Please close the open top of the post that carries an operator panel. The post is an anodised aluminium profile, 56 × 90 mm outside, with 6 mm walls and two diagonally opposite corners filled to 16 × 16. Its top is sawn square and has no threads.

A flat bracket lies against one of the 90 mm faces and runs on upward, so nothing may stand out past that face. The bracket then leans back over the post and leaves about 19 mm free above it. The cap carries no load, but water and dust must stay out, and hands will brush over its edges. One per machine.

With no load and no threads to use, a flat plate bonded to the post's end is enough. The walls and the two filled corners offer about 1,800 mm² for the adhesive, and a bead all round keeps water out. A moulded plug would need a tool for only 1,200 pieces a year.

I laser cut it from 2 mm 5052 sheet and anodise it to match the post. The outline is the post's own, 56 × 90, so the bracket lies flat beside it. The corners are rounded to 2 mm for the hands. That alone would leave the upper edge square all round and sharp from the laser, so I break it by 0.5 mm, corners included, before the cap is anodised. At 2 mm the cap stays well clear of the bracket above.

The model, in OpenSCAD:

```openscad
// Post cap.

$fn = 96;

CAP = 2;
CAP_EDGE = 0.5;  // broken off the upper edge before anodising, for the hands
PANEL_POST = [56, 90];
CORNER_RADIUS = 2;

module corner_post() {
    cylinder(r = CORNER_RADIUS, h = CAP - CAP_EDGE);
    translate([0, 0, CAP - CAP_EDGE])
        cylinder(r1 = CORNER_RADIUS, r2 = CORNER_RADIUS - CAP_EDGE, h = CAP_EDGE);
}

module post_cap() {
    hull()
        for (x = [-1, 1], y = [-1, 1])
            translate([x * (PANEL_POST[0] / 2 - CORNER_RADIUS), y * (PANEL_POST[1] / 2 - CORNER_RADIUS), 0])
                corner_post();
}

post_cap();
```
